An air cylinder closes the clamp of a lifting tool by turning a short level shaft. You design the arm between the two.

Datum: the shaft's axis, and the shoulder at its rear end.
- Shaft end: a 24 mm square, standing 14 mm out from the shoulder. A 40 mm washer and a screw close it off.
- Cylinder: its rod end pivots 205 mm from the shaft's axis, on a line parallel to one pair of the square's sides. The ball is 21 mm wide and its middle is 28.5 mm behind the shoulder.
- An M16 x 40 bolt goes through the ball from behind, with a 3 mm washer in front of it.

The cylinder pushes with 1,870 N; the arm swings 47° at each clamping. There is no room for a nut at the bolt's end. 24 a year.

The torque is 1,870 N x 0.205 m = 383 N m, and it reverses at every opening. The lever is cut by laser from 15 mm S355, with a 24 mm square broached for the shaft, which passes the torque without a key.

The thickness of 15 mm does two things. It is 1 mm more than the shaft's square, so the end washer clamps the lever and not the shaft. And it fills the space up to the rod end: 28.5 less half the ball, 10.5, and the washer, 3, is 15.

The bolt has 40 - 21 - 3 = 16 mm left, so the tip is tapped M16 through its full thickness and no nut is needed.

The hub is 56 mm across. Through the square the remaining section sees 53 MPa. From there the arm tapers to a 34 mm eye, as the bending falls toward the tip.

CAD program (build123d, mm):

```python
"""Lever."""

import math
from collections import namedtuple
from build123d import *

RodEnd = namedtuple("RodEnd", "bore pitch ball ball_w eye_w head reach deep neck flats nut")
GRIP_END = RodEnd(16, 1.5, 28.6, 21, 15, 42, 64, 28, 22, 22, (24, 8))
SQUARE = 24
GRIP_LEVER = 205
ARM_T = 15
ARM_HUB = 56
LEVER_TIP = 34


def polar(radius, angle):
    return radius * math.cos(math.radians(angle)), radius * math.sin(math.radians(angle))


def holes(d, places):
    """Round holes in the sketch at hand."""
    with Locations(*places):
        Circle(d / 2, mode=Mode.SUBTRACT)


LEVER_TIPS = [(-GRIP_LEVER, 0)]
tips = LEVER_TIPS
eye = LEVER_TIP
thread = GRIP_END.bore

with BuildPart() as part:
    with BuildSketch():
        Circle(ARM_HUB / 2)
        for x, y in tips:
            length = math.hypot(x, y)
            flank = math.degrees(math.acos((ARM_HUB - eye) / 2 / length))
            (hx, hy), (tx, ty) = polar(ARM_HUB / 2, flank), polar(eye / 2, flank)
            with Locations(Rot(0, 0, math.degrees(math.atan2(y, x)))):
                Polygon((hx, -hy), (length + tx, -ty), (length + tx, ty), (hx, hy), align=None)
            with Locations((x, y)):
                Circle(eye / 2)
        Rectangle(SQUARE, SQUARE, mode=Mode.SUBTRACT)
        holes(thread, tips)
    extrude(amount=ARM_T)

result = part.part
```
